Buffer bottles stand in a plastic basin on top of a stack of instruments. This part is the box that carries the basin. It is lifted off by one person at chest height, so it should weigh 1.5 kg at most.

Datum: x from the middle, y rearwards from the case's front plane, z from the lid below.

- Plan: 361 mm wide, from y -35 to 481, in line with the stack.
- Four feet, 12 high, with M4 studs at x ±148, y 40 and 440.
- Basin: underside at z 13.6, flat over x ±139 and y -20 to 439, rim's underside at z 82. The floor must carry it, not the rim.
- The basin's 9 mm spout passes down at (0, -16).
- A panel, 361 x 72 mm, is bonded to the front.
- Load: two full 1 L bottles, 3.3 kg.
- Salt spills; the space under the basin must air.
- 100 a year.

With a floor and four walls the box has about 0.31 m² of sheet. At 1.5 mm that is 1.25 kg in aluminium and would be 3.6 kg in steel, so the weight limit settles the material. 5052 bends without cracking and stands salt well, and powder coating protects it further. Laser and brake need no tooling of their own for 100 a year.

The floor's top lies at z 13.5, directly under the basin. The walls stop at z 81.7, 0.3 mm short of the rim, so the bottles' weight goes through the floor to the feet. The side walls run the full depth, past the ends of the front and rear walls, and leave a 2 mm slot at each corner; the panel covers the front ones. The front is a plain flat face for the bonded panel.

Four clinch nuts take the feet, as 1.5 mm sheet is too thin for an M4 thread. The spout has a 12 mm hole, 1.5 mm clear all round. Ten 5 mm holes air the space under the basin: five at x -160 and five at x 160, at y 80, 160, 240, 320 and 400. They lie out beside the basin's flat floor, which ends at x ±139. In a row with the spout they would be shut, as that floor lies only 0.1 mm above the box's, and only the slots at the rear corners and the 0.3 mm under the rim would be left.

The part in CadQuery (millimetres):

```python
"""Tray shell."""

import cadquery as cq

BOTH = (-1, 1)
SHEET = 1.5
BEND = 1.5  # inside radius of every bend
FOLD = SHEET + BEND  # from the outside of a flange to where the flat begins
CLINCH_HOLE = {3: 4.2, 4: 5.4}
WIDTH = 361
CASE_DEPTH = 481
NOSE = 42
HALF = WIDTH / 2
FOOT_H = 12
FLOOR = FOOT_H + SHEET
SEAM = 0.3
FEET = [(s * 148, y) for s in BOTH for y in (40, 440)]
STUB_D = 9
ELUENT_TOP = 84
FASCIA = 7
LINER = 2
SPOUT_AT = (0, -16)
SHELL_VENT_D, SHELL_VENTS = 5, [(s * 160, y) for s in BOTH for y in (80, 160, 240, 320, 400)]  # beside the basin's floor, which would shut them


def block(x, y, z):
    """A box between two limits on each axis."""
    (x0, x1), (y0, y1), (z0, z1) = sorted(x), sorted(y), sorted(z)
    return cq.Workplane("XY").box(x1 - x0, y1 - y0, z1 - z0, centered=False).translate((x0, y0, z0))


def span(half, middle=0):
    return middle - half, middle + half


ELUENT_Y = (FASCIA - NOSE, CASE_DEPTH)

top, (front, rear) = ELUENT_TOP - LINER - SEAM, ELUENT_Y

# the floor with the two sides
side_y = (front + FOLD + 0.5, rear - FOLD - 0.5)
sides = (
    block(span(HALF), side_y, (FOOT_H, top))
    .edges("|Y and <Z")
    .fillet(FOLD)
    .cut(block(span(HALF - SHEET), side_y, (FLOOR, top)).edges("|Y and <Z").fillet(BEND))
)

# the floor with the front and rear walls
end_x = span(HALF - FOLD - 0.5)
ends = (
    block(end_x, ELUENT_Y, (FOOT_H, top))
    .edges("|X and <Z")
    .fillet(FOLD)
    .cut(block(end_x, (front + SHEET, rear - SHEET), (FLOOR, top)).edges("|X and <Z").fillet(BEND))
)

shell = sides.union(ends)
for s in BOTH:  # the sides run on past the ends of the front and rear walls
    shell = shell.union(block((s * (HALF - SHEET), s * HALF), ELUENT_Y, (FOOT_H + FOLD + 1, top)))

shell = (
    shell.copyWorkplane(cq.Workplane("XY", origin=(0, 0, FLOOR)))
    .pushPoints(FEET)
    .hole(CLINCH_HOLE[4], SHEET)
    .pushPoints([SPOUT_AT])
    .hole(STUB_D + 3, SHEET)
    .pushPoints(SHELL_VENTS)
    .hole(SHELL_VENT_D, SHEET)
)

result = shell
```
